- Closes the top of a vertical multistage water pump, holds its shaft seal and carries its motor.
- Heights in mm from the pressure sleeve's upper end; x and y from the shaft.
- Sleeve: 166 outside, O-ring 166 × 3. At 16 bar the head is lifted by 1.6 × π/4 × 166² = 34.6 kN; the test is at 24 bar.
- Four M12 staybolts on a 148 square end at 49.
- The stages' 159.7 rim, top at 18, needs centring. Four rubber studs, 10 × 13, press on it at radius 73.
- Seal cartridge: M36 × 1.5, pilot 37, shoulder at 78, faces at 54.
- Coupling: 82 across, from 104 to 182; its halves enter along y.
- Two guards: M5 screws at x ±38, y ±63, up against a face at 185.
- Motor adapter: seat at 198, pilot 121.9 × 6, M10 at x ±77, y ±27.
- G1/2 filling and vent plugs, front and rear.
- Rating plate: 52 wide, 74 high, 0.5 thick, curved round the outside of the leg at −x, middle at 111; two drive pins 2.5 × 6 at that height, 12° to either side of −x.
- 90 °C water; 6,000 yearly.

One iron casting serves as pressure cover and motor stool, so the seal's thread and the motor's seat can be turned true to each other. Sand cores form the water room and the space between the legs.

The cover is a dome, because a sphere carries pressure mostly as tension: 1.6 × 91.5/(2 × 9.5) = 7.7 MPa in its 9.5 mm wall. A 29 mm plate takes the staybolts. Below it, a skirt reaches 14 mm over the sleeve. The studs' pockets are 8 mm deep, which leaves 5 mm of rubber standing out, squeezed to 3.

Two legs stand at ±x. The opening between them is about 115 mm wide, so the 82 mm coupling halves pass. Pockets lighten each leg to an 8 mm outer wall and three ribs, but its top 20 mm stays solid for the adapter's threads.

The plugs tilt up by 25°. Even so, about 6 mm of air stays under the roof, above the seal faces.

The model, in CadQuery:

```python
"""Pump head. z = 0 is the top of its plate, 31 mm above the sleeve's upper end; only SLEEVE_Z and HEAD_Z count from the pump's foot."""

import math
import cadquery as cq

DRAFT, CAST_R = 1.5, 3  # degrees from the parting, and the radius of inside corners
SLOPE = math.tan(math.radians(DRAFT))
SEAT_PAD = 1  # the machined seats of nuts and plugs stand proud of the cast skin
LEAD_IN = 1  # depth of the 30 degree mouth of a seat
LEAD_OUT = LEAD_IN * math.tan(math.radians(30))
DIE_DRAFT = 1
SLEEVE_D = 166
SLEEVE_L = 280
SLEEVE_Z = 132
SLEEVE_SEAT_D = SLEEVE_D + 0.2
SLEEVE_CORD, SLEEVE_GROOVE_W, SLEEVE_RING_IN = 3, 4, 6.5  # O-ring, its groove, and its distance from the sleeve's end
SLEEVE_GROOVE_D = SLEEVE_D + 1.6 * SLEEVE_CORD
STAY_XY = 74
STAY_HOLE, STAY_PAD_D = 13.5, 26
HEAD_Z = 443
PLATE_T, PLATE_HALF, PLATE_CORNER_R = 29, 102, 18
SKIRT_D, SKIRT_DROP, SKIRT_EDGE = 192, 45, 5
DOME_R, DOME_DROP = 101, 53  # a sphere about a point under the plate
DOME_H, DOME_BOSS_D, DOME_WALL, DOME_ROOF = 47, 59, 9.5, 33
LEDGE_D, LEDGE_BORE, LEDGE_DROP = 160, 128, 10
LEG_OUT_R, LEG_IN_R, LEG_ANGLE, LEG_H = 98, 65, 28.5, 154
LEG_WALL, LEG_RIB, LEG_POCKET_W, LEG_SILL, LEG_CAP = 8, 6, 23, 28, 20
STOOL_D, STOOL_T, STOOL_EDGE = 230, 13, 0.8
STOOL_TOP = LEG_H + STOOL_T
STOOL_BORE = 122
PLUG_SEAT, PLUG_TILT, PLUG_BOSS_D, PLUG_BOSS_DRAFT = (76, 31.5), 25, 33, 8
LABEL_Z = 80
LABEL_PIN_ANGLE = 12
SLEEVE_END = SLEEVE_Z + SLEEVE_L - HEAD_Z
ADAPTER_SCREWS, ADAPTER_TAP = (154, 54), 22
G_HALF = 20.96
G_HALF_DRILL = 19
PORT_TAP = 18
FILL_DEPTH = 38
PLUG_SEAT_D = 29
PLUG_NECK_D = 17.5
PLUG_NECK_L = 3.4
PLUG_CORD = 2.5
PLUG_RING_SEAT_D = PLUG_NECK_D + 1.6 * PLUG_CORD
GUARD_SCREWS = (76, 126)
STACK_SPRING_D = 10
STACK_SPRING_R = 73
STACK_SPRING_POCKET = 8
SEAL_THREAD = 36
SEAL_MOUTH_D = 37
SEAL_MOUTH_L = 6
PITCH = {5: 0.8, 6: 1, 10: 1.5, 12: 1.75}
TAP_DRILL = {5: 4.2, 6: 5, 10: 8.5, 12: 10.2}
DRILL_POINT = 140
DRIVE_PIN = (2.5, 6, 4.4, 1.5)  # ISO 8746: shank, length, head, its height


def bow_radius(half, corner_xy, corner_r):
    """The radius of the sides of a bowed square."""
    rise = half - corner_xy
    return (rise**2 + corner_xy**2 - corner_r**2) / (2 * (rise - corner_r))


def bowed_square(half, corner_xy, corner_r):
    """A square whose sides bow out to half and run smoothly into round corners about (corner_xy, corner_xy)."""
    centre = cq.Vector(half - bow_radius(half, corner_xy, corner_r), 0, 0)
    corner = cq.Vector(corner_xy, corner_xy, 0)
    blend = corner + (corner - centre).normalized() * corner_r
    nose = corner + corner.normalized() * corner_r
    points = [(half, 0), (blend.x, blend.y), (nose.x, nose.y), (blend.y, blend.x)]
    square = cq.Workplane("XY").moveTo(blend.x, -blend.y)
    for _ in range(4):
        square = square.threePointArc(points[0], points[1]).threePointArc(points[2], points[3])
        points = [(-y, x) for x, y in points]
    return square.close()


def turned(*corners):
    """The solid about z of an outline through corners (u, v), or (u, v, radius) where it is rounded."""
    profile = cq.Sketch().polygon([corner[:2] for corner in (*corners, corners[0])])
    for u, v, *radius in corners:
        if radius:
            profile = profile.reset().vertices(cq.selectors.NearestToPointSelector((u, v, 0))).fillet(radius[0])
    return cq.Workplane("XZ").placeSketch(profile.reset()).revolve(360, (0, 0, 0), (0, 1, 0))


def drilled_depth(d, depth):
    return depth + 2 * PITCH[d]


def drill_point(d, z, angle=DRILL_POINT):
    """The end of a hole that is drilled from above, and has its full diameter down to z."""
    return [(d / 2, z), (0, z - d / 2 / math.tan(math.radians(angle / 2)))]


def tapped_hole(d, depth):
    """A blind thread under z = 0, with the drilled hole that runs on below it."""
    return turned((0, 0), (d / 2, 0), (d / 2, -depth), (TAP_DRILL[d] / 2, -depth), *drill_point(TAP_DRILL[d], -drilled_depth(d, depth)))


def boss(d, height, draft=DIE_DRAFT):
    """Its top, d across, is z = 0."""
    return turned((0, 0), (d / 2, 0), (d / 2 + height * math.tan(math.radians(draft)), -height), (0, -height))


def both_sides(part):
    """The part, and its copy half a turn about z away."""
    return part.union(part.rotate((0, 0, 0), (0, 0, 1), 180))


def at_ports(part):
    """The part at the fill port and at the vent port."""
    return both_sides(part.rotate((0, 0, 0), (1, 0, 0), 90 - PLUG_TILT).translate((0, -PLUG_SEAT[0], PLUG_SEAT[1])))


HEAD_SLEEVE_SEAT = [(SLEEVE_SEAT_D / 2 + LEAD_OUT, -SKIRT_DROP), (SLEEVE_SEAT_D / 2, LEAD_IN - SKIRT_DROP), (SLEEVE_SEAT_D / 2, SLEEVE_END),
                    (LEDGE_D / 2 + LEAD_OUT, SLEEVE_END), (LEDGE_D / 2, SLEEVE_END + LEAD_IN), (LEDGE_D / 2, -LEDGE_DROP), (LEDGE_BORE / 2, -LEDGE_DROP)]
STOOL_RIM = [(STOOL_D / 2 - STOOL_EDGE, STOOL_TOP), (STOOL_D / 2, STOOL_TOP - STOOL_EDGE), (STOOL_D / 2, LEG_H + 2.2), (STOOL_D / 2 - 0.7, LEG_H + 0.7)]
STOOL_MOUTH = [(STOOL_BORE / 2 + STOOL_EDGE, STOOL_TOP), (STOOL_BORE / 2, STOOL_TOP - STOOL_EDGE), (STOOL_BORE / 2, LEG_H)]
HEAD_SEAL_MOUTH = [(SEAL_MOUTH_D / 2 + LEAD_OUT, DOME_H), (SEAL_MOUTH_D / 2, DOME_H - LEAD_IN), (SEAL_MOUTH_D / 2, DOME_H - SEAL_MOUTH_L),
                   (SEAL_THREAD / 2, DOME_H - SEAL_MOUTH_L - 0.5)]


def plug_port(depth):
    """An ISO 228 G1/2 port under z = 0, with a smooth mouth for the plug's O-ring."""
    mouth = PLUG_RING_SEAT_D / 2
    return turned((0, 0), (mouth + LEAD_OUT / 2, 0), (mouth, -LEAD_IN / 2), (mouth, -PLUG_NECK_L), (G_HALF / 2, -PLUG_NECK_L), (G_HALF / 2, -PORT_TAP),
                  (G_HALF_DRILL / 2, -PORT_TAP), *drill_point(G_HALF_DRILL, -depth))


def seat_pad(d, draft=11):
    """The raised seat of a nut or a plug, under z = 0."""
    return boss(d, SEAT_PAD, draft)


def head_dome(radius, foot, top):
    slab = cq.Workplane("XY", origin=(0, 0, foot)).circle(2 * radius).extrude(top - foot)
    return cq.Workplane("XY").sphere(radius).rotate((0, 0, 0), (0, 0, 1), 50).translate((0, 0, -DOME_DROP)).intersect(slab)


def plug_boss():
    """Its seat is z = 0, and an apron runs from it down to the plate."""
    return (
        cq.Workplane("XY", origin=(0, -DOME_H / 2, -SEAT_PAD))
        .slot2D(DOME_H + PLUG_BOSS_D, PLUG_BOSS_D, 90)
        .extrude(-PLUG_BOSS_D, taper=-PLUG_BOSS_DRAFT)
        .faces(">Z").edges().fillet(1.5)
        .union(seat_pad(PLUG_SEAT_D))
    )


def leg_pockets():
    """Two pockets in a leg's inner side leave three ribs; their floors shed water onto the dome."""
    start = LEG_IN_R - 8
    return (
        cq.Workplane("YZ", origin=(start, 0, 0))
        .moveTo(LEG_RIB / 2, LEG_SILL)
        .rect(LEG_POCKET_W, LEG_H - LEG_CAP - LEG_SILL, centered=False)
        .extrude(LEG_OUT_R - start, taper=DRAFT)
        .intersect(cq.Workplane("XY").circle(LEG_OUT_R - LEG_WALL).extrude(LEG_H))
        .edges().filter(lambda edge: edge.Center().x > start + 1)
        .fillet(CAST_R + 1)
        .mirror("XZ", union=True)
    )


def head_leg():
    """One leg of the motor stool."""
    c, s = math.cos(math.radians(LEG_ANGLE)), math.sin(math.radians(LEG_ANGLE))
    return (
        cq.Workplane("XY", origin=(0, 0, -1))
        .moveTo(LEG_OUT_R * c, -LEG_OUT_R * s)
        .threePointArc((LEG_OUT_R, 0), (LEG_OUT_R * c, LEG_OUT_R * s))
        .lineTo(LEG_IN_R * c, LEG_IN_R * s)
        .threePointArc((LEG_IN_R, 0), (LEG_IN_R * c, -LEG_IN_R * s))
        .close()
        .extrude(LEG_H + STOOL_T / 2)
        .edges("|Z").fillet(1.5)
    )


def head_room():
    """The water room under the dome."""
    return (
        cq.Workplane("XY", origin=(0, 0, -SKIRT_DROP))
        .circle(LEDGE_BORE / 2)
        .extrude(SKIRT_DROP + DOME_H)
        .intersect(head_dome(DOME_R - DOME_WALL, -SKIRT_DROP, DOME_ROOF))
        .edges().filter(lambda edge: edge.BoundingBox().zlen < 1 and edge.BoundingBox().zmin > 0)
        .fillet(3 * CAST_R)
    )


def head_body():
    """The outside of the head: skirt, plate, dome with two plug bosses, legs and top flange. It leaves the sand to both sides of x = 0."""
    skirt, beyond = SKIRT_D / 2, 1.25 * PLATE_HALF
    plate = turned((0, -SKIRT_DROP), (skirt - SKIRT_EDGE, -SKIRT_DROP), (skirt, SKIRT_EDGE - SKIRT_DROP, 4), (skirt, -PLATE_T - 1, CAST_R),
                   (beyond, 0.5 - PLATE_T), (beyond, 0), (0, 0))
    stool = turned(*STOOL_MOUTH, (LEG_OUT_R + CAST_R + 1, LEG_H), *STOOL_RIM[::-1])
    around = (
        bowed_square(PLATE_HALF + 30, STAY_XY, PLATE_CORNER_R + 30).extrude(-SKIRT_DROP)
        .cut(bowed_square(PLATE_HALF, STAY_XY, PLATE_CORNER_R).extrude(-SKIRT_DROP))
    )
    body = (
        head_dome(DOME_R, -1, DOME_H - 1)
        .union(cq.Workplane(obj=cq.Solid.makeCone(DOME_BOSS_D / 2 + SLOPE * DOME_H, DOME_BOSS_D / 2, DOME_H)))
        .union(plate)
        .faces("%SPHERE").edges().filter(lambda edge: edge.BoundingBox().zlen < 1)
        .fillet(CAST_R + 1)
        .union(stool)
        .union(both_sides(head_leg()))
        .faces().filter(lambda face: face.BoundingBox().zlen > LEG_H / 2)
        .edges().filter(lambda edge: edge.BoundingBox().zlen < LEG_H / 2)
        .fillet(CAST_R)
        .cut(around)
        .cut(both_sides(leg_pockets()))
    )

    # round the corners where the plug bosses run into the dome and the plate
    bosses = at_ports(plug_boss())
    own_edges = cq.Compound.makeCompound(body.edges().vals() + bosses.edges().vals())
    body = (
        body.union(bosses)
        .edges().filter(lambda edge: cq.Vertex.makeVertex(*edge.positionAt(0.5).toTuple()).distance(own_edges) > 0.001)
        .fillet(CAST_R)
    )

    pad = seat_pad(STAY_PAD_D, 60)
    for x in (-STAY_XY, STAY_XY):
        for y in (-STAY_XY, STAY_XY):
            body = body.union(pad.translate((x, y, SEAT_PAD)))
    return body


head = (
    head_body()
    .cut(head_room())
    .cut(turned((0, -SKIRT_DROP), *HEAD_SLEEVE_SEAT, (0, -LEDGE_DROP)))
    .cut(
        cq.Workplane("XY", origin=(0, 0, SLEEVE_END - SLEEVE_RING_IN - SLEEVE_GROOVE_W / 2))
        .circle(SLEEVE_GROOVE_D / 2).extrude(SLEEVE_GROOVE_W)
    )
    .cut(turned((0, DOME_H), *HEAD_SEAL_MOUTH, (SEAL_THREAD / 2, 0), (0, 0)))
    .cut(
        cq.Workplane("XY", origin=(0, 0, SEAT_PAD))
        .rarray(2 * STAY_XY, 2 * STAY_XY, 2, 2).circle(STAY_HOLE / 2).extrude(-SKIRT_DROP)
    )
    .cut(
        cq.Workplane("XY", origin=(0, 0, -LEDGE_DROP))
        .polarArray(STACK_SPRING_R, 45, 360, 4).circle(STACK_SPRING_D / 2).extrude(STACK_SPRING_POCKET)
    )
    .cut(
        cq.Workplane("XY", origin=(0, 0, STOOL_TOP))
        .rarray(*GUARD_SCREWS, 2, 2).circle(5 / 2).extrude(-STOOL_T)
    )
    .cut(at_ports(plug_port(FILL_DEPTH)))
)

adapter_hole = tapped_hole(10, ADAPTER_TAP)
for x in (-ADAPTER_SCREWS[0] / 2, ADAPTER_SCREWS[0] / 2):
    for y in (-ADAPTER_SCREWS[1] / 2, ADAPTER_SCREWS[1] / 2):
        head = head.cut(adapter_hole.translate((x, y, STOOL_TOP)))

label_pin = cq.Workplane("YZ", origin=(LEG_OUT_R, 0, LABEL_Z)).circle(DRIVE_PIN[0] / 2).extrude(-(LEG_WALL + 1))
for hand in (-1, 1):
    head = head.cut(label_pin.rotate((0, 0, 0), (0, 0, 1), 180 + hand * LABEL_PIN_ANGLE))

result = head
```
